Design the body of a small servomotor, of which a robot arm has three. Positions run rearward from the motor's mounting face.

The body fills the space from the front flange at 18 mm to the cap at 224. One motor sits between two shafts, so stay inside a 136 mm square. The steel stator is 96 mm across and lies at 40 to 120. It must stay gripped up to 150 °C against 30 Nm. A bearing plate, 96.08 across, lies at 140 to 155.

Four M8 mounting screws with 13 mm heads, on a 130 mm circle at the corners, are driven from behind. Four M5 tie bolts run the full length on a 118 mm circle, 22.5° either side of one centre line. Two sockets sit on one flat at 206, 16 mm either side of its middle. Each needs an 18 mm hole and four M3 threads on a 32 mm circle. Yearly need: 120.

The section is the same all along, so the body is sawn from a 6061 extrusion and then bored. It is 126 mm square, with a 25 mm notch at each corner that lets the mounting screws and their tool pass. The flats between are 76 mm wide, enough for both sockets.

Aluminium outgrows steel by about 0.14 mm on this diameter between 20 and 150 °C. The stator's bore is therefore 95.86 mm, 0.14 under size, which is just used up at 150 °C. At 200 °C the body opens enough to slip over the stator.

Between 120 and 140 the bore narrows to 91 mm. This ledge stops the stator on one side and the bearing plate on the other. A 6 mm pin hole in the wall at each lets them be locked against turning, so a pin takes the 30 Nm when the hot grip fades.

The tie bolts run in 6 mm ports within the wall. Two shallow grooves run across the flats at 122 and 180.

CAD program (FreeCAD, mm):

```python
"""Wrist motor housing."""

import math
import FreeCAD as App
import Part
from FreeCAD import Vector

X, Z = Vector(1, 0, 0), Vector(0, 0, 1)
PITCH = {3: 0.5, 4: 0.7, 5: 0.8, 6: 1, 8: 1.25, 10: 1.5, 12: 1.75, 16: 2, 20: 2.5, 24: 3}
LEAD_IN = 0.5
STATOR_SHRINK = 0.0015  # of its diameter: the aluminium housing, put on at 200 C, grips the steel stack up to 150 C

# Wrist motor
square, groove, screw = 126, 38, 8
flange_t, housing_end = 18, 224
stator_d, stack, shield = 96, (40, 120), (140, 155)
tie_r, tie = 59, 5
socket_z = 206

TIE_ANGLES = (67.5, 112.5, 247.5, 292.5)
STATOR_PIN_D = 6
TIE_PORT_PLAY = 1  # of a tie bolt in the extrusion's port
WRIST_MOTOR_SEAMS, SEAM_W, SEAM_DEPTH = (122, 180), 1.5, 0.5  # stator, brake and plug sections are one extrusion
SOCKET_CIRCLE, SOCKET_HOLE = 32, 18
SOCKET_Y = (16, -16)  # for power, and for the resolver


def polar(r, degrees):
    return r * math.cos(math.radians(degrees)), r * math.sin(math.radians(degrees))


def spaced(count, first=0):
    return [first + 360 * k / count for k in range(count)]


def spin(profile):
    """Revolves the points (radius, height) about Z."""
    points = [Vector(r, 0, z) for r, z in profile]
    return Part.Face(Part.makePolygon(points + points[:1])).revolve(Vector(0, 0, 0), Z, 360)


def stepped(start, *steps, inside=False):
    """The profile (radius, z) of diameters that each run up to a z, with the edges broken."""
    way, points = -1 if inside else 1, []
    for k, (d, end) in enumerate(steps):
        first = k == 0 or way * (d - steps[k - 1][0]) > 2.2 * LEAD_IN
        last = k == len(steps) - 1 or way * (d - steps[k + 1][0]) > 2.2 * LEAD_IN
        points += [(d / 2 - way * LEAD_IN, start), (d / 2, start + LEAD_IN)] if first else [(d / 2, start)]
        points += [(d / 2, end - LEAD_IN), (d / 2 - way * LEAD_IN, end)] if last else [(d / 2, end)]
        start = end
    return points


def drilled(points, along, d, depth):
    """Holes of one size."""
    return [Part.makeCylinder(d / 2, depth + 0.02, p - along * 0.02, along) for p in points]


def tapped(points, along, size, length):
    pitch = PITCH[size]
    return drilled(points, along, round(size - pitch + 0.01, 1), length + 3 * pitch) + drilled(points, along, size, length)


def motor_outline(z):
    """A square with a groove at each corner for the mounting screws."""
    half, g = square / 2, groove
    points = [App.Rotation(Z, a).multVec(Vector(x, y, z)) for a in spaced(4) for x, y in ((half, g), (g, g), (g, half))]
    return Part.Face(Part.makePolygon(points + points[:1]))


def upright_edges(shape, low, high):
    """The edges along Z whose larger distance from the middle planes lies between low and high."""
    return [e for e in shape.Edges if e.BoundBox.ZLength > 1
            and low < max(abs(e.CenterOfMass.x), abs(e.CenterOfMass.y)) < high]


def tie_screws(z):
    return [Vector(*polar(tie_r, a), z) for a in TIE_ANGLES]


def socket_holes():
    holes = []
    for y in SOCKET_Y:
        at = Vector(square / 2, y, socket_z)
        screws = [at + Vector(0, *polar(SOCKET_CIRCLE / 2, a)) for a in spaced(4, 45)]
        holes += drilled([at], -X, SOCKET_HOLE, 25) + tapped(screws, -X, 3, 8)
    return holes


def stator_seat():
    return round(stator_d * (1 - STATOR_SHRINK), 2)


def housing_bore():
    return stepped(flange_t, (stator_seat(), stack[1]), (stator_d - 5, shield[0]), (stator_d, housing_end), inside=True)


def stator_pins(r):
    """A pin each, through the wall and into a blind hole behind it, locks the stator and the end shield against turning and sliding."""
    return [Vector(r, 0, sum(span) / 2) for span in (stack, shield)]


def housing_holes():
    return drilled(stator_pins(square / 2), -X, STATOR_PIN_D, (square - stator_d) / 2 + 2) + socket_holes()


housing = motor_outline(flange_t).extrude(Vector(0, 0, housing_end - flange_t))
housing = housing.makeFillet(screw - 0.5, upright_edges(housing, groove - 1, groove + 1))
housing = housing.makeFillet(3, upright_edges(housing, square / 2 - 1, square / 2 + 1))
housing = housing.cut(spin([(0, flange_t), *housing_bore(), (0, housing_end)]))

for z in WRIST_MOTOR_SEAMS:
    outer, inner = square + 2, square - 2 * SEAM_DEPTH
    seam = Part.makeBox(outer, outer, SEAM_W, Vector(-outer / 2, -outer / 2, z - SEAM_W / 2))
    core = Part.makeBox(inner, inner, SEAM_W + 2, Vector(-inner / 2, -inner / 2, z - SEAM_W / 2 - 1))
    housing = housing.cut(seam.cut(core))

housing = housing.cut(drilled(tie_screws(housing_end), -Z, tie + TIE_PORT_PLAY, housing_end) + housing_holes())

result = housing.removeSplitter()
Part.show(result)
```
